- This part closes the arm joint of a quadcopter from below, gripping four arm roots against a plate above.
- Datum: centre of the joint, x right, y to the nose.
- Arms: 20 mm wide, 8 mm thick, 41° from x, resting on this part. Each has M4 bolts at (±58.4, ±76.3) and (±35.8, ±56.6).
- Two loose locating blocks, 12 mm wide, lie between the roots along y = ±56.6 and must not drop out.
- Four M3 screw heads, 5.7 mm across, at (±15.25, ±15.25) on the plate above must stay reachable from below.
- 8 mm spacers bear on its underside at the inner bolts.
- Load: in a hard landing each root presses down with 1.6 kN at its inner bolt.
- Outdoors, with dew; 300 a year.

The roots press down right at the inner bolts, so what matters is metal around the bolts and a tie between the arms. A flat 3 mm plate of 6061-T6 gives both. It is routed and black anodised, with no bends and no tooling.

Ears 29 mm wide run under each arm to 9 mm past the outer bolt, so the arm is backed on both sides of both bolts. The eight holes are 4.5 mm, plain clearance for M4.

The middle is open: a 46 x 56 mm window clears the four screw heads by about 5 mm in x and 10 mm in y, and takes out weight where no arm bears. Beyond the window, solid bands run from y = 28 to 68 mm at each end. They join left and right arms and cover the locating blocks, which lie between 50.6 and 62.6 mm.

The part in build123d (millimetres):

```python
"""Clamp plate."""

import math
from build123d import *

M4_CLEAR = 4.5
SPAN = 390  # between neighbouring rotor axes
CORNERS = {"front left": (-1, 1), "front right": (1, 1), "rear right": (1, -1), "rear left": (-1, -1)}
ARM_ANGLE = 41  # from the x axis
OUTER_BOLT, INNER_BOLT = -181, -211  # along the arm, from the rotor axis
PLATE_T = 3
PLATE_R = 5
WAIST = (84, 100)
EAR_W, EAR_END, EAR_L = 29, -172, 60
CLAMP_WINDOW, CLAMP_WEB_Y = (46, 56), 68
WINDOW_R = 4


def heading(corner):
    sx, sy = CORNERS[corner]
    return math.degrees(math.atan2(sy * math.sin(math.radians(ARM_ANGLE)), sx * math.cos(math.radians(ARM_ANGLE))))


def arm_place(corner, z=0):
    """On the rotor axis, x outward along the arm."""
    sx, sy = CORNERS[corner]
    return Location((sx * SPAN / 2, sy * SPAN / 2, z), (0, 0, heading(corner)))


def point(place, x=0, y=0, z=0):
    return tuple(round(v, 3) for v in (place * Pos(x, y, z)).position)


OUTER_BOLTS, INNER_BOLTS = ([point(arm_place(c), along)[:2] for c in CORNERS] for along in (OUTER_BOLT, INNER_BOLT))


def windows(listed):
    for x, y, w, l in listed:
        with Locations((x, y)):
            RectangleRounded(w, l, WINDOW_R, mode=Mode.SUBTRACT)


def holes(places, d):
    with Locations(*places):
        Circle(d / 2, mode=Mode.SUBTRACT)


def waist_and_ears():
    Rectangle(*WAIST)
    with Locations(*[arm_place(c) * Pos(EAR_END - EAR_L / 2, 0) for c in CORNERS]):
        Rectangle(EAR_L, EAR_W)


with BuildPart() as plate:
    with BuildSketch() as plan:
        waist_and_ears()
        Rectangle(WAIST[0] - 20, 2 * CLAMP_WEB_Y)
        fillet(plan.vertices(), PLATE_R)
        windows([(0, 0, *CLAMP_WINDOW)])
        holes(OUTER_BOLTS + INNER_BOLTS, M4_CLEAR)
    extrude(amount=PLATE_T)

result = plate.part
```
